The foot of a milling robot carries the whole arm on a slewing gear; from a datum on the floor under the slewing axis (X right, Y back, Z up), eight M20 bolts hold it on a 924 circle, 6.7° either side of each diagonal, and the gear's carrier, a 310 spigot 4 deep with twelve M16 threads on a 240 circle, rests on it at Z 235 and needs an oil drain. A swinging stop hangs on a 50 pin that enters 66 deep at radius 224, 55° round, Z 183, and takes 120 kN across, 20 outside; 110 to either side it touches the foot through a 38 buffer 63 below the pin, then lands with 67 kN about 103 below it. Round the gear's foot rolls a 49 thick cable loop, clamped by M10 at radius 372, 150° round, Z 27, inside a cover of radius 439 at Z 105, which seven M6 screws hold to the foot at Z 119, 6, 60, 120, 174, 186, 270 and 354° round; a connector box needs M10 threads at X ±80, Y 478, Z 114, a 16 zeroing post stands at radius 368, 65° round, Z 27, the overturning moment is about 12 kN m, and 200 are needed yearly.

Overturning asks little of the bolts: 4 × 12 / (8 × 0.924) = 6.5 kN at most. The stop asks more. Its 120 kN on a 50 by 66 seat is 36 MPa on average, and about 210 at the mouth, because the lever overhangs. A blow like that can split a boss of brittle grey iron, so I choose ductile iron, sand-cast foot up with one core for the pedestal.

The pedestal is a hollow drum with a wall of about 23 and a 28 top plate. The gear's screws go in from below, through its open inside. A rib outside and a boss inside thicken the wall round the pin, and the two lugs grow from the same wall. Between pedestal and rim lies an open trough with a 20 floor for the cable loop; four holes drain it.

The underside stands 3 clear of the floor, and the rim 5 clear in front and behind, so that the foot bears on its two sides, where the bolts are. The two posts under the connector box end at Z 5 too, level with the relieved rim. Run down to Z 0, each would stand on the floor behind with a patch of about 39 by 77, and the foot would not bear on its sides alone. Only the floor face, the gear's seat and small pads are milled.

The part in build123d (millimetres):

```python
"""Base. A1 is the slewing axis; A2 to A6 are the arm's further axes, in order."""

import math
from collections import namedtuple
from functools import cache
from build123d import *

Holes = namedtuple("Holes", "face spots d depth tapped sink reamed fine", defaults=(False, None, False, None))  # sink: counterbore (d, depth); fine: the pitch of a fine thread
Seat = namedtuple("Seat", "face d depth cored fit over", defaults=(0, 0, False, 6))  # a round face or bore; over: cleared above the face
Reducer = namedtuple("Reducer", "flange body carrier bore case_holes carrier_holes ratio")  # (d, from z, to z); the output faces +Z


def ring(circle, count, first=0.0):
    """Evenly spaced spots on a bolt circle."""
    return [polar(circle / 2, first + 360 * k / count) for k in range(count)]


def polar(radius, angle):
    return radius * math.cos(math.radians(angle)), radius * math.sin(math.radians(angle))


def steps(z, *sections):
    """The outline of a stepped shaft or bore from z on; each section is (diameter, the z at which it ends)."""
    starts = [z, *(end for _, end in sections)]
    return [point for start, (d, end) in zip(starts, sections) for point in ((d, start), (d, end))]


def facing(way, x=0.0, y=0.0, z=0.0):
    """The face through a point that looks along "+X", "-Z" and so on. Its first axis is Y on an X face, else X."""
    normal = Vector(*(float(way[0] + "1") * (axis == way[1]) for axis in "XYZ"))
    return Plane((x, y, z), x_dir=(0, 1, 0) if way[1] == "X" else (1, 0, 0), z_dir=normal)


def radial(radius, angle, z, rise=0.0):
    """The face on a round about Z that looks outward, and upward by the angle rise."""
    level, up = polar(1, rise)
    return Plane((*polar(radius, angle), z), x_dir=(*polar(1, angle + 90), 0), z_dir=(*polar(level, angle), up))


CENTRE = [(0, 0)]
SHOULDER_OUT, SHOULDER_UP = 350, 750
LINK_LENGTH = 1050
ELBOW_DROP = 45
FOREARM_LENGTH = 1000
LEAD_IN = 0.5
PILOT_PLAY = 0.01
STOCK = 4  # on the machined faces of castings
PLUG_THREAD, PLUG_WAY = 12, 10.2  # of oil plugs and gauge cartridges
NOTCHES = {"Gauge notch": (8, 8, 12, 4), "A1 gauge post": (16, 20, 22, 275), "A2 gauge post": (10, 16, 14, 50)}  # the shank's d and length, the head's d and height
MAIN_REDUCER = Reducer((430, 0, 30), (366, -6, 104), (310, 0, 118), 48, Holes(facing("+Z", z=30), ring(400, 16, 11.25), 13.5, 30), Holes(facing("+Z", z=118), ring(240, 12, 15), 16, 28, True), 201)
ROLL_REDUCER = Reducer((222, 0, 18), (184, -45, 34), (150, -42, 41), 56, Holes(facing("+Z", z=18), ring(203, 16, 11.25), 9, 18), Holes(facing("-Z", z=-42), ring(128, 8, 22.5), 11, 83, sink=(18, 11)), 161)
FOOT_R, FOOT_RIM, FOOT_TOP, PEDESTAL_TOP = 492, 30, 105, 235
BASE_SECTION = [(0, 207), (158, 207), (166, 199), (178, 14), (190, 3), (412, 3), (420, -STOCK), (FOOT_R + 1, -STOCK), (FOOT_R - 1, FOOT_RIM), (450, 99), (444, 104), (438.6, FOOT_TOP - 0.2), (432, 130), (414, 130), (410, 38), (396, 23), (214, 23), (200, 37), (186, 239), (0, 239)]  # (r, z)
FOOT_CIRCLE, FOOT_PAIRS, FOOT_PAIR_HALF = 924, (45, 135, 225, 315), 6.7
FOOT_BOLTS = Holes(facing("+Z", z=FOOT_RIM), [polar(FOOT_CIRCLE / 2, a + s * FOOT_PAIR_HALF) for a in FOOT_PAIRS for s in (-1, 1)], 25, FOOT_RIM)
JACK_ANGLE, JACK_R = 275, 456
FOOT_PINS = Holes(facing("+Z", z=FOOT_RIM + 1.5), [*(polar(FOOT_CIRCLE / 2, a) for a in FOOT_PAIRS), polar(JACK_R, JACK_ANGLE)], 22, FOOT_RIM + 1.5)
FOOT_POCKETS = [*((a, 431, 176, 26) for a in FOOT_PAIRS), (JACK_ANGLE, 433, 66, 30)]  # angle, back wall's radius, width, corner
FOOT_SIDE = (290, 750, 8)  # each side of the foot is trimmed by a wide arc: its centre lies so far beyond A1; its radius and its draft
FOOT_RELIEF = (500, 5)  # the rim stands clear of the floor in front and behind: width and height
BASE_SEATS = [Seat(facing("-Z"), 1040, cored=820), Seat(facing("+Z", z=PEDESTAL_TOP + 4), MAIN_REDUCER.carrier[0] + PILOT_PLAY, 4, 120, True), *(Seat(facing("+Z", x, y, FOOT_RIM), 56, over=3) for x, y in FOOT_BOLTS.spots)]
BASE_CARRIER_HOLES = Holes(facing("-Z", z=207), MAIN_REDUCER.carrier_holes.spots, 17.5, 28, sink=(28, 2))
PEDESTAL_SUMP, RIB_DRAFT = (150, 16), 1.5
DRAIN_RIB, LEVER_FACE = radial(194, 270, 226, RIB_DRAFT), radial(224, 55, 183, RIB_DRAFT)  # the oil drain and the stop lever of A1, each on a rib of the pedestal
DRAIN_FACE, DRAIN_FLAT, DRAIN_FLAT_CORNER = radial(193, 270, 226), (56, 30, 13), 12  # the plug's seat is milled from above: the cut's width, its reach, and its half height
DRAIN_CUT = facing("+Z", *DRAIN_FACE.offset(DRAIN_FLAT[1] / 2).origin)
DRAIN_WELL = Holes(BASE_SEATS[1].face.offset(-PEDESTAL_SUMP[1]), [(0, -66)], 16, 7)  # where the drain meets the sump
PEDESTAL_RIBS = [(DRAIN_RIB, 26, 11), (LEVER_FACE, 96, 44)]  # width, and height over the face's centre
TROUGH_FLOOR = 23
A1_GAUGE_SPOT = polar(368, 65)  # outside the cable loop, and beyond the reach of its fold
BASE_NOTCH = Plane((*A1_GAUGE_SPOT, TROUGH_FLOOR + 4), x_dir=(*A1_GAUGE_SPOT, 0), z_dir=(0, 0, 1))
BOX_POST, BOX_UP = (34, 72, 460), 114  # the two posts under the connector box: width, depth, y
TROUGH_DRAINS = Holes(facing("+Z", z=TROUGH_FLOOR), ring(600, 4, 45), 9, 20)
BOX_FEET = [(-80, 478), (80, 478)]
PAD_SEATS = [Seat(facing("+Z", x, y, BOX_UP), 44) for x, y in BOX_FEET]
BASE_BOX_HOLES = Holes(facing("+Z", z=BOX_UP), BOX_FEET, 10, 18, True)
LOOP_RADII, LOOP_ANGLE = (372, 335), 150  # the lower and the upper clamp of the A1 cable loop
BASE_CLAMP = facing("+Z", *polar(LOOP_RADII[0], LOOP_ANGLE), 27)
BUFFER = (38, 20)
BUFFER_STUD = (6, 6)
LEVER_THICKNESS = 1.5 * IN
LEVER_SWING = 39.5
LEVER_TAIL = (29, -106)
LEVER_BUFFERS = [Holes(Plane((side * LEVER_TAIL[0], LEVER_TAIL[1], LEVER_THICKNESS / 2), x_dir=(0, 0, 1), z_dir=(*polar(side, -side * LEVER_SWING), 0)), CENTRE, BUFFER_STUD[0], 8, True) for side in (1, -1)]
LEVER_SHANK, LOCK_GROOVE, LOCK_SCREW = (50, 66), (44, -30.15, -26), (6, 20)  # d and length; the dog point of a lock screw stands in the groove
LEVER_PIN_HOLE = Holes(LEVER_FACE, CENTRE, LEVER_SHANK[0], LEVER_SHANK[1] + 20)  # right through, so that the pin can be driven out
LOCK_THREAD = Holes(Plane(LEVER_FACE.location * facing("+Y", 0, PEDESTAL_RIBS[1][2], sum(LOCK_GROOVE[1:]) / 2).location), CENTRE, LOCK_SCREW[0], PEDESTAL_RIBS[1][2] - LEVER_SHANK[0] / 2 + LEAD_IN, True)
LEVER_BOSS = (84, 144, 145)  # inside the pedestal, behind the pin: width, radius of its face, height of its underside
LEVER_LUG = (44, 110, 268, 142)  # thickness, from and to along the pivot's axis, top
SHROUD_FOOT_R, SHROUD_TOP_R, SHROUD_HEIGHT = 439, 383, 214
SHROUD_LEAN = math.degrees(math.atan2(SHROUD_FOOT_R - SHROUD_TOP_R, SHROUD_HEIGHT))
SHROUD_SCREW_UP, SHROUD_SCREW_ANGLES = 14, (186, 270, 354, 6, 60, 120, 174)
SHROUD_SCREW_R = SHROUD_FOOT_R - SHROUD_SCREW_UP * math.tan(math.radians(SHROUD_LEAN))
SHROUD_SPOTS = [radial(SHROUD_SCREW_R, a, FOOT_TOP + SHROUD_SCREW_UP, SHROUD_LEAN) for a in SHROUD_SCREW_ANGLES]
SHOULDER_FACE = 40
STOP_R = 237
A2_GAUGE_SPOT = polar(STOP_R, 246)  # (y, z) from A2
SHOULDER_SEAT = facing("-X", SHOULDER_FACE, -SHOULDER_OUT, SHOULDER_UP)
ELBOW_LUG = (-104, 266, 232, 44)  # x of its face, angle from +Y and radius about A3, its own radius
BELLY_GAUGE = facing("-X", -80, -150, -110)
ROLL_FACE = 690
FORK_FACE = ROLL_FACE + ROLL_REDUCER.carrier[2] - 3
A4_NOTCH_SPOT = polar(126, 145)
FORK_REAR = FORK_FACE - FOREARM_LENGTH
A5_GAUGE_SPOT = (-60, -75)
A3_NOTCH_SPOT = polar(math.hypot(BELLY_GAUGE.origin.Y - ELBOW_DROP, BELLY_GAUGE.origin.Z), ELBOW_LUG[1])
NOTCH_FACES = {  # their first axes lie along the notch; only the post of A1 stands on this part
    "A1": (BASE_NOTCH, "A1 gauge post"),
    "A2": (Plane(SHOULDER_SEAT.origin + (0, *A2_GAUGE_SPOT), x_dir=(0, *A2_GAUGE_SPOT), z_dir=(-1, 0, 0)), "A2 gauge post"),
    "A3": (Plane(Vector(ELBOW_LUG[0], *A3_NOTCH_SPOT) + (0, 0, LINK_LENGTH), x_dir=(0, *A3_NOTCH_SPOT), z_dir=(1, 0, 0)), "Gauge notch"),
    "A4": (Plane((*A4_NOTCH_SPOT, FORK_REAR), x_dir=(*A4_NOTCH_SPOT, 0), z_dir=(0, 0, -1)), "Gauge notch"),
    "A5": (Plane((55, *A5_GAUGE_SPOT), x_dir=(0, *A5_GAUGE_SPOT), z_dir=(1, 0, 0)), "Gauge notch"),
}
STUD = (10, 12)


def outline(points, plane=Plane.XY, corner=0.0):
    """A sketch of a polygon, with rounded corners if wanted."""
    area = sum(a[0] * b[1] - a[1] * b[0] for a, b in zip(points, [*points[1:], points[0]]))
    with BuildSketch(plane) as sketch:
        Polygon(*(points if area > 0 else points[::-1]), align=None)
        if corner:
            fillet(sketch.vertices(), corner)
    return sketch.sketch


def revolved(section, face=Plane.XY):
    """A section (r, height) turned about the normal of a face."""
    return Solid.revolve(Face(Wire.make_polygon([face.from_local_coords((r, 0, height)) for r, height in section])), 360, Axis(face.origin, face.z_dir))


def boss(face, d, depth, stock=0.0, draft=6, mode=Mode.ADD):
    """A drafted round boss under a face."""
    add(Solid.make_cone(d / 2 + (depth + stock) * math.tan(math.radians(draft)), d / 2, depth + stock, face.offset(-depth)), mode=mode)


def block(x, y, z, corner=0.0, along=Axis.Z):
    """A box between pairs of coordinates, its edges along one axis rounded."""
    solid = Solid.make_box(x[1] - x[0], y[1] - y[0], z[1] - z[0], Plane((x[0], y[0], z[0])))
    return solid.fillet(corner, solid.edges().filter_by(along)) if corner else solid


PITCH = {2.5: 0.45, 3: 0.5, 4: 0.7, 5: 0.8, 6: 1, 8: 1.25, 10: 1.5, 12: 1.75, 14: 1.5, 16: 2, 18: 1.5, 20: 2.5, 25: 1.5}


def thread_pitch(holes):
    return holes.fine or PITCH[holes.d]


def tap_drill(holes):
    return round(holes.d - thread_pitch(holes) + 0.01 * (holes.d == 8) - 0.01 * (holes.d == 12), 1)


def hole_section(holes):
    """A drilled, counterbored or tapped hole; a tap's hole goes three pitches deeper than its thread."""
    core = [(tap_drill(holes), -holes.depth)] if holes.tapped else []
    upper = [(holes.d, -holes.sink[1]), (holes.sink[0], 1)] if holes.sink else [(holes.d, 1)]
    return steps(-holes.depth - (3 * thread_pitch(holes) if holes.tapped else 0), *core, *upper)


def seat_section(seat):
    """A milled face or bore; a bore that fits has a lead-in."""
    mouth = [(seat.d, -LEAD_IN), (seat.d + 2 * LEAD_IN, 0)] if seat.fit else []
    return [(seat.d, -seat.depth), *mouth, (seat.d + 2 * LEAD_IN * seat.fit, seat.over + 0.01)]


def machine(*features):
    """Cuts seats and holes from the part that is being built."""
    tools = []
    for feature in features:
        points, spots = (seat_section(feature), CENTRE) if isinstance(feature, Seat) else (hole_section(feature), feature.spots)
        half = [(0, points[0][1]), *((d / 2, z) for d, z in points), (0, points[-1][1])]
        tools += [revolved(half, spot_face(feature.face, spot)) for spot in spots]
    if tools:
        add(tools, mode=Mode.SUBTRACT, clean=False)


def spot_face(face, spot):
    return Plane(face.from_local_coords(spot), face.x_dir, face.z_dir)


def stud_holes(*faces):
    return [Holes(face, CENTRE, STUD[0], STUD[1] + 2, True) for face in faces]


def plug_holes(*ports):
    """For each port (face, length), a thread and the drilling that goes on from it."""
    return [holes for face, length in ports for holes in (Holes(face, CENTRE, PLUG_THREAD, min(length, 15), True), Holes(face, CENTRE, PLUG_WAY, length))[: 1 + (length > 15)]]


def notch_hole(axis):
    face, name = NOTCH_FACES[axis]
    return Holes(face, CENTRE, NOTCHES[name][0], NOTCHES[name][1] + 4, reamed=True)


BASE_HOLES = [TROUGH_DRAINS, FOOT_BOLTS, FOOT_PINS, BASE_CARRIER_HOLES, BASE_BOX_HOLES, LEVER_PIN_HOLE, LOCK_THREAD, notch_hole("A1"), *plug_holes((DRAIN_FACE, 126)), DRAIN_WELL, *stud_holes(BASE_CLAMP), *(Holes(face.offset(-1), CENTRE, 6, 12, True) for face in SHROUD_SPOTS)]
LEVER_REST = LEVER_BUFFERS[0].face.offset(BUFFER[1]).origin.rotate(Axis.Z, LEVER_SWING)  # where a buffer of the stop lever meets its lug


@cache
def lever_boss():
    width, face, foot = LEVER_BOSS
    with BuildPart() as pad:
        with BuildSketch(Plane((0, 0, foot), x_dir=-LEVER_FACE.x_dir, z_dir=(0, 0, 1))):
            with Locations((0, face + 13)):
                RectangleRounded(width, 26, 4)
        extrude(amount=BASE_SECTION[0][1] + 4 - foot, taper=-3)
    return pad.part


def foot_relief():
    width, height = FOOT_RELIEF
    return block((-width / 2, width / 2), (-2 * FOOT_R, 2 * FOOT_R), (-STOCK, height)) - Solid.make_cylinder(BASE_SECTION[5][0] - 12, 2 * height, facing("+Z", z=-STOCK))


@cache
def base_casting():
    inside = revolved([(0, 0), (196, 0), (176, PEDESTAL_TOP + 4), (0, PEDESTAL_TOP + 4)])
    with BuildPart() as casting:
        revolve(outline(BASE_SECTION, Plane.XZ), Axis.Z)
        beyond, radius, draft = FOOT_SIDE
        for side in (-1, 1):
            add(Solid.make_cone(radius, radius - 250 * math.tan(math.radians(draft)), 250, facing("+Z", side * beyond, 0, -STOCK)), mode=Mode.INTERSECT)
        add(foot_relief(), mode=Mode.SUBTRACT)
        for angle, back, width, corner in FOOT_POCKETS:
            with BuildSketch(Plane.XY.offset(FOOT_RIM + 1.5).rotated((0, 0, angle))):
                with Locations((back + 60, 0)):
                    RectangleRounded(120, width, corner)
            extrude(amount=110, taper=-3, mode=Mode.SUBTRACT)
        with BuildSketch(facing("+Z", 0, BOX_POST[2], FOOT_TOP - 2)):
            with Locations([(x, 0) for x, _ in BOX_FEET]):
                RectangleRounded(*BOX_POST[:2], 16)
        extrude(amount=2 - FOOT_TOP + FOOT_RELIEF[1], taper=-1.5)  # the posts end level with the relieved rim, clear of the floor
        for seat in PAD_SEATS:
            boss(seat.face, 29, 14, 3)
        boss(BASE_CLAMP, 40, 6)
        boss(BASE_NOTCH, 36, 6)
        for face, width, rise in PEDESTAL_RIBS:
            with BuildSketch(Plane(face.from_local_coords((0, rise, -38)), x_dir=face.x_dir, z_dir=(0, 0, 1))):
                RectangleRounded(width, 76, 2)
            rib = extrude(amount=TROUGH_FLOOR - 3 - face.origin.Z - rise, taper=-RIB_DRAFT, mode=Mode.PRIVATE)
            add(rib - inside)
        thickness, start, end, top = LEVER_LUG
        lean = (top - LEVER_FACE.origin.Z - LEVER_REST.Y + BUFFER[0] / 2 - 4) * math.tan(math.radians(RIB_DRAFT))
        with BuildSketch(Plane((0, 0, top), x_dir=-LEVER_FACE.x_dir, z_dir=(0, 0, 1))):
            with Locations([(side * (LEVER_REST.X + lean + thickness / 2), (start + end) / 2) for side in (-1, 1)]):
                RectangleRounded(thickness, end - start, 3)
        lugs = extrude(amount=TROUGH_FLOOR - 3 - top, taper=-RIB_DRAFT, mode=Mode.PRIVATE)
        add([*(lugs - inside).solids(), lever_boss()])
        add(revolved([(0, -PEDESTAL_SUMP[1]), (PEDESTAL_SUMP[0] / 2, -PEDESTAL_SUMP[1]), (PEDESTAL_SUMP[0] / 2 + 6, 1), (0, 1)], BASE_SEATS[1].face), mode=Mode.SUBTRACT)
    return casting.part


with BuildPart() as base:
    add(base_casting())
    with BuildSketch(DRAIN_CUT):
        RectangleRounded(*DRAIN_FLAT[:2], DRAIN_FLAT_CORNER)
    extrude(amount=DRAIN_FLAT[2], both=True, mode=Mode.SUBTRACT)
    machine(*BASE_SEATS, *PAD_SEATS, *BASE_HOLES)

result = base.part
```
